A life-size robot pianist needs two eyes that read from several metres away. They don't move.

Each sits in a round socket in the face, 53 mm across, with a flat floor and a 12.4 mm hole in its middle that can locate the piece. Measure heights from that floor. The face round the socket is gloss white, and the eye should match it and bulge. A black pupil disc, 14 mm across and 3 thick, goes in the middle with its front at height 18. A fine horizontal line should suggest where the lids meet.

The eye carries no load beyond a duster. It lives indoors under exhibition lights, and we need twenty a year.

Twenty small domed pieces a year suit powder printing in PA12. They are then sanded and sprayed the same gloss white as the face.

The eye is 50 mm across, which leaves an even 1.5 mm shadow gap in the socket and hides small errors of print and paint. A 6 mm cylindrical rim rises into a dome that peaks at 18. Below the floor a spigot, 12 mm in diameter and 3 long, drops into the socket's hole and centres the eye while its glue sets.

The pupil lies in a 14.3 mm recess, 3 deep, so its face ends at the top of the dome and there is room for glue.

The lids' line is a groove 1.2 wide, right across the dome. Square to the surface it is about 1 deep beside the pupil and runs out to about 0.5 at the rim. That is deep enough to stay visible under paint.

The part in FreeCAD (millimetres):

```python
"""Eye."""

import FreeCAD as App
import Part
from FreeCAD import Vector

EYE_D = 50
EYE_RIM = 6
EYE_RISE = 18
PUPIL_D = 14
PUPIL_T = 3
LID_LINE = (1.2, 1)  # the seam between each eye's lids: width and depth

# The dome is level at its top and meets the rim at EYE_RIM
dome_h = EYE_RISE - EYE_RIM
dome_r = ((EYE_D / 2) ** 2 + dome_h ** 2) / (2 * dome_h)
dome = Part.makeSphere(dome_r, Vector(0, 0, EYE_RISE - dome_r))
ball = Part.makeCylinder(EYE_D / 2, EYE_RISE + 1).common(dome)
ball = ball.fuse(Part.makeCylinder(6, 3, Vector(0, 0, -3))).removeSplitter()

wide, deep = LID_LINE
x = -wide / 2
y = EYE_D / 2 + 1
low = EYE_RIM - 2 * deep
high = EYE_RISE + 1
arc = Part.Arc(Vector(x, -y, low), Vector(x, 0, EYE_RISE - deep), Vector(x, y, low)).toShape()
lines = Part.makePolygon([
    Vector(x, y, low),
    Vector(x, y, high),
    Vector(x, -y, high),
    Vector(x, -y, low),
])
seam = Part.Face(Part.Wire([arc] + lines.Edges)).extrude(Vector(wide, 0, 0))
ball = ball.cut(seam)

pupil = Part.makeCylinder((PUPIL_D + 0.3) / 2, PUPIL_T, Vector(0, 0, EYE_RISE - PUPIL_T))
ball = ball.cut(pupil).removeSplitter()

result = ball
Part.show(result)
```
